In the aluminium hand of a robot, a 12 mm cross shaft runs between a mitre gear and a spur gear, and this part holds its two 12 × 28 × 8 mm ball bearings. Measured along the shaft from the wrist's middle plane, the hand has a 46 mm bore up to 46 mm and a 56 mm bore from there to 68 mm; the bearings lie at 35 to 43 and 58 to 66 mm, the mitre gear ends at 34 mm in a 26 mm hub, and the spur gear, 45 mm across its tips, starts at 70 mm. Gear forces reach about 420 N at 3,000 rpm, the hand warms by some 40 °C, and the shaft must come out again for service; 600 a year.

Both bearings need seats in line, and the hand can be bored from one side only. A separate sleeve, turned from C45, puts both seats in one piece, and shaft and bearings can be assembled in it on the bench.

It is pressed into the 46 mm bore with 0.05 mm of grip. Warm aluminium gives up 11.5 × 10⁻⁶ × 46 × 40 = 0.02 mm of that, so the sleeve stays tight. A 54 mm collar, 3 mm thick, stops it at the bore's mouth.

Inside, two 28.02 mm seats let the outer rings slide in, since the inner rings are the tight ones. A 24 mm bore between them leaves shoulders that keep the bearings 15 mm apart.

The sleeve ends flush with the outer bearing, 4 mm short of the spur gear. Two M4 threads in that end take a puller. They stand on a 39 mm circle, behind the 45 mm spur gear, so that gear must be drawn off the shaft first.

The part in build123d (millimetres):

```python
"""Bearing sleeve."""

import math
from types import SimpleNamespace as Sizes
from typing import NamedTuple
from build123d import *

class Holes(NamedTuple):
    """A pattern of holes that enter a face. kind: plain, tapped, reamed, or port (tapped with 1 mm pitch for a plug); head: a counterbore's diameter and depth.

    jig: reamed on the drill press, right down to the drill's point. sink: a 90 degree countersink's diameter.
    """
    face: Plane
    at: list
    d: float
    depth: float
    kind: str = "plain"
    through: bool = False
    head: tuple = (0, 0)
    jig: bool = False
    sink: float = 0


def polar(r, angle):
    return r * math.cos(math.radians(angle)), r * math.sin(math.radians(angle))


def bolt_circle(d, count, start=0):
    return [polar(d / 2, start + 360 * k / count) for k in range(count)]


def top(z):
    return Plane((0, 0, z), (1, 0, 0), (0, 0, 1))


LEAD = 0.5  # lead-in chamfer
ALLOY_TIGHT = 0.05
EASY = 0.02
SHIM = 1  # behind each mitre gear; picked in steps of 0.05 to set its mounting distance
PITCH = {3: 0.5, 4: 0.7, 5: 0.8, 6: 1, 8: 1.25, 10: 1.5, 12: 1.75, 16: 2, 20: 2.5}
TAP_DRILL = {3: 2.5, 4: 3.3, 5: 4.2, 6: 5, 8: 6.8, 10: 8.5, 12: 10.2, 16: 14}
DRILL_POINT, JIG_POINT = 140, 118  # carbide drills; those of the drill press
BARREL_END = 46
SLEEVE_D = 46
CHEEK_IN = 48
MITRE = Sizes(module=2, teeth=20, face=8, bore=12, hub=26, land=15, back=34, key=(4, 10), shim=14)
MITRE_SEAT = MITRE.back + SHIM


def outline(points, plane=Plane.XY):
    """A closed outline through (x, y) or (x, y, corner radius), on a plane."""
    if sum(a[0] * b[1] - b[0] * a[1] for a, b in zip(points, [*points[1:], points[0]])) < 0:
        points = points[::-1]
    face = Face(Wire.make_polygon([(p[0], p[1], 0) for p in points]))
    for x, y, *radius in points:
        if radius and radius[0] > 0:
            face = face.fillet_2d(radius[0], [min(face.vertices(), key=lambda v: math.hypot(v.X - x, v.Y - y))])
    return plane.location * face


def turned(profile, place=Location(), mode=Mode.ADD):
    """Revolves a profile of (radius, z) about the z axis of a place."""
    plane = Plane(place)
    return revolve(outline(profile, Plane(place * Plane.XZ.location)), Axis(plane.origin, plane.z_dir), mode=mode)


def stepped(steps, inside=False, lead=LEAD):
    """The profile of a shaft or a bore from z, diameter, z, diameter ... z, with a lead-in on each edge that stands out."""
    zs, radii, way = steps[::2], [d / 2 for d in steps[1::2]], -1 if inside else 1
    points = []
    for k, r in enumerate(radii):
        opens = k == 0 or way * (r - radii[k - 1]) > lead
        closes = k == len(radii) - 1 or way * (r - radii[k + 1]) > lead
        points += [(r - way * lead, zs[k]), (r, zs[k] + lead)] if opens and r else [(r, zs[k])]
        points += [(r, zs[k + 1] - lead), (r - way * lead, zs[k + 1])] if closes and r else [(r, zs[k + 1])]
    return points


def drill(*patterns):
    """Cuts patterns of holes. Threads are drawn at their major diameter; blind holes end in the drill's point."""
    for holes in patterns:
        r, low, (head, sunk) = holes.d / 2, -holes.depth, holes.head
        mouth = [(0, 3), (head / 2, 3), (head / 2, -sunk), (r, -sunk)] if head else [(0, 0.5), (r, 0.5)]
        if holes.sink:
            mouth = [(0, 0.5), (holes.sink / 2 + 0.5, 0.5), (r, r - holes.sink / 2)]
        if holes.through:
            end = [(r, low - 0.5), (0, low - 0.5)]
        elif holes.kind == "plain" or holes.jig:
            end = [(r, low), (0, low - r / math.tan(math.radians(JIG_POINT / 2)))]
        else:
            core, past = (TAP_DRILL[holes.d] / 2, 2 * PITCH[holes.d]) if holes.kind == "tapped" else (r - 0.5, 2) if holes.kind == "port" else (r - 0.1, 1)
            end = [(r, low), (core, low), (core, low - past), (0, low - past - core / math.tan(math.radians(DRILL_POINT / 2)))]
        cutter = Solid.revolve(outline(mouth + end, Plane.XZ), 360, Axis.Z)
        add([holes.face.location * Pos(*at) * cutter for at in holes.at], mode=Mode.SUBTRACT)


def lathe(outside, inside=None):
    """A turned body from the steps of its outside and of its bore."""
    turned(stepped(outside) + (stepped(inside, True) if inside else [(0, outside[0]), (0, outside[-1])])[::-1])


TUBE_BEARING = (50, 65, 7)
CHAMBER_END = 30
QUILL_BEARING = (30, 42, 7)
STUB_BEARING = (12, 21, 5)
CROSS_BEARING = (12, 28, 8)
CHEEK_SEAL = (50, 65, 7)
QUILL_SEAT, STUB_SEAT, CROSS_SEAT = [b[1] + EASY for b in (QUILL_BEARING, STUB_BEARING, CROSS_BEARING)]
CHEEK_MOUTH = CHEEK_IN + 2
CHEEK_RING = CHEEK_MOUTH + CHEEK_SEAL[2] + 1  # sizes shared with a similar sleeve that carries a seal and a bearing on its outside; this one carries neither there
CHEEK_DEPTH = CHEEK_RING + TUBE_BEARING[2] - CHEEK_MOUTH
COLLAR_END = CHEEK_MOUTH - 1
SLEEVE_END = CHEEK_MOUTH + CHEEK_DEPTH + 1
CROSS_RINGS = MITRE_SEAT, SLEEVE_END - CROSS_BEARING[2]
SLEEVE = ((CHAMBER_END + 1, SLEEVE_D + ALLOY_TIGHT, BARREL_END, 54, COLLAR_END, TUBE_BEARING[0] - EASY, SLEEVE_END),
          (CHAMBER_END + 1, CROSS_SEAT, CROSS_RINGS[0] + CROSS_BEARING[2], 24, CROSS_RINGS[1], CROSS_SEAT, SLEEVE_END))
PULLER_TAPS = Holes(top(SLEEVE_END), bolt_circle(39, 2), 4, 8, "tapped")

with BuildPart() as sleeve:
    lathe(*SLEEVE)
    drill(PULLER_TAPS)

result = sleeve.part
```
